Each road wheel of a small tracked vehicle turns on two ball bearings between a pair of swinging plates. The axle carries the wheel and ties the plates together.

Measured from the wheel's middle:

- Plates: 6 thick, inner faces at ±52.5, holes of 16.2.
- Bearings: centred at ±28. Spacers fill their bores and the space between the plates, and leave a way of 16.2 for the axle.
- There is 0.3 of play at each plate, which has to close when the axle is tightened.
- Each end takes a 2.5 washer, an M14 nut 12.8 high and a domed nut with 16.8 of thread depth. The inner nuts are tightened to 80 N m.
- Shock load on the wheel: 4.1 kN.
- Wet, muddy surroundings.

Eight a vehicle make 1,200 a year.

The axle stands still and works as a long bolt, so it is a plain bar with a thread at each end: C45, turned and zinc-plated.

The middle is 15.96 in diameter, which slides through the 16.2 spacers and plates. It is 115 long and ends 1 inside each plate's outer face. The nuts therefore press on the plates, not on the shoulders, and can draw out the play.

From there each M14 end runs on to 88.5 from the middle. That fills washer and nut and leaves 14.7 of thread in the domed nut, 2.1 short of its bottom.

Bending: 2,060 N × 27.5 mm = 57 N m on 399 mm³, or 142 MPa if the clamped spacers give no help. Tightening adds about 80 / (0.2 × 0.014) = 28.6 kN, which is 248 MPa in the thread's 115 mm². Mild steel would be at its yield there.

The model, in OpenSCAD:

```openscad
// Rocker axle.

$fn = 96;

AXLE_M = 14;
AXLE_END = 30;  // its nuts are tightened to 80 N m
AXLE_D = 15.96;
AXLE_SHOULDER = 1;  // the shoulder stays inside the plate
ROCKER_X = 52.5;  // inner face of the rocker plates
PLATE_T = 6;  // and their thickness

AXLE_GRIP = ROCKER_X + PLATE_T;

r = AXLE_D / 2;
m = AXLE_M / 2;
shoulder = AXLE_GRIP - AXLE_SHOULDER;
tip = AXLE_GRIP + AXLE_END;

// One end of the axle (radius, z), from its shoulder to the threaded tip.
side = [
    [r, shoulder - 0.5],
    [r - 0.5, shoulder],
    [m, shoulder],
    [m, tip - 1.3],
    [m - 1.3, tip],
    [0, tip]
];

rotate_extrude()
    polygon(concat(
        side,
        [for (i = [len(side) - 1 : -1 : 0]) [side[i][0], -side[i][1]]]
    ));
```
